In a leg brace for walking on crutches, this part ties the left hip joint to the trunk frame. The datum is the hip axis at the part's inner face, y rearward, z up. A 12.03 mm hip pin with an 18 × 2 mm flange enters from inside; a swinging plate runs 0.2 mm off the outer face, which lies 9 mm out, and is stopped by a 5 × 14 mm dowel at z 25 that stands out 5 mm. Outside, a 20 mm wide trunk bar has M5 screws at z 86 and 108, and a cable post is held at y 80, z 59 by an M5 screw from inside. A tube block on the inner face has M5 screws at y 42 and 64, z 50. The hip brings 35 N m, the cable post 614 N, forward or rearward. It meets sweat; 20 are needed a year.

One flat plate can carry all five neighbours, so I mill it from 9 mm of 7075-T6 in two set-ups; only the recess for the pin's flange, 18.4 mm across and 2 deep, needs the inner side.

The trunk bar's screws stand 22 mm apart, so 35 N m puts 35,000 / 22 = 1,590 N on each. They go into threads through the full 9 mm. The stop dowel takes 35,000 / 25 = 1,400 N, with 9 mm of seat against 5 of overhang. Its hole is 4.98 mm, for a press fit; the pin's seat is 12.00.

The outline follows the loads: a 19 mm radius round the hip leaves 9.8 mm of metal beyond the recess, a stem rises to z 118 under the trunk bar, and an arm runs back to a 14 mm radius at the cable post. Hollows of 10 to 40 mm radius join them without sharp corners.

The part in CadQuery (millimetres):

```python
"""A trunk head left."""

import math
import cadquery as cq

CLEAR = {3: 3.4, 4: 4.5, 5: 5.5}  # clearance holes
LEAD = 0.4
STOP_SEAT = 4.98
HUB_FLANGE = 18
HUB_FLANGE_T = 2
HUB_SEAT = 12
HIP_EYE_T = 9
A_EYE = 19
A_LEVER = 59
A_TRACK_R = 25
A_TRUNK_SCREWS, A_TRUNK_HEAD_TOP = (86, 108), 118
ANCHOR_Y = 80
TUBE_Z = 50
TUBE_SCREWS = (42, 64)


def lever(*wheels):
    """The outline that runs anticlockwise round circles (u, v, radius); a negative radius is a hollow."""
    spans = []
    for (u0, v0, r0), (u1, v1, r1) in zip(wheels, wheels[1:] + wheels[:1]):
        way = math.atan2(v1 - v0, u1 - u0) + math.asin((r0 - r1) / math.hypot(u1 - u0, v1 - v0))
        u, v = math.sin(way), -math.cos(way)
        spans.append(((u0 + u * r0, v0 + v * r0), (u1 + u * r1, v1 + v * r1)))
    outline = cq.Workplane("YZ").moveTo(*spans[0][0])
    for (_, end), (start, _) in zip(spans, spans[1:] + spans[:1]):
        outline = outline.lineTo(*end).tangentArcPoint(start, relative=False)
    return outline.close()


def in_line(heights, y=0):
    return [(y, z) for z in heights]


def hub_seat():
    """The hub's press fit in a trunk head, and the recess for its flange."""
    seat_r, flange_r = HUB_SEAT / 2, (HUB_FLANGE + 0.4) / 2
    return (
        cq.Workplane("XY")
        .polyline([
            (0, 0),
            (0, flange_r),
            (HUB_FLANGE_T, flange_r),
            (HUB_FLANGE_T, seat_r + LEAD),
            (HUB_FLANGE_T + LEAD, seat_r),
            (HIP_EYE_T, seat_r),
            (HIP_EYE_T, 0),
        ])
        .close()
        .revolve(360, (0, 0), (1, 0))
    )


arm = (ANCHOR_Y, A_LEVER - 3, 14)
head = (
    lever((0, 0, A_EYE), (36, 22, -15), arm, (22, 75, -10), (4, A_TRUNK_HEAD_TOP - 8, 8), (-4, A_TRUNK_HEAD_TOP - 8, 8), (-52, 66, -40))
    .extrude(HIP_EYE_T)
    .pushPoints([(0, A_TRACK_R)])
    .circle(STOP_SEAT / 2)
    .cutThruAll()
    .pushPoints(in_line(A_TRUNK_SCREWS) + [(y, TUBE_Z) for y in TUBE_SCREWS])
    .circle(5 / 2)
    .cutThruAll()
    .pushPoints([(ANCHOR_Y, A_LEVER)])
    .circle(CLEAR[5] / 2)
    .cutThruAll()
    .cut(hub_seat())
)

result = head
```
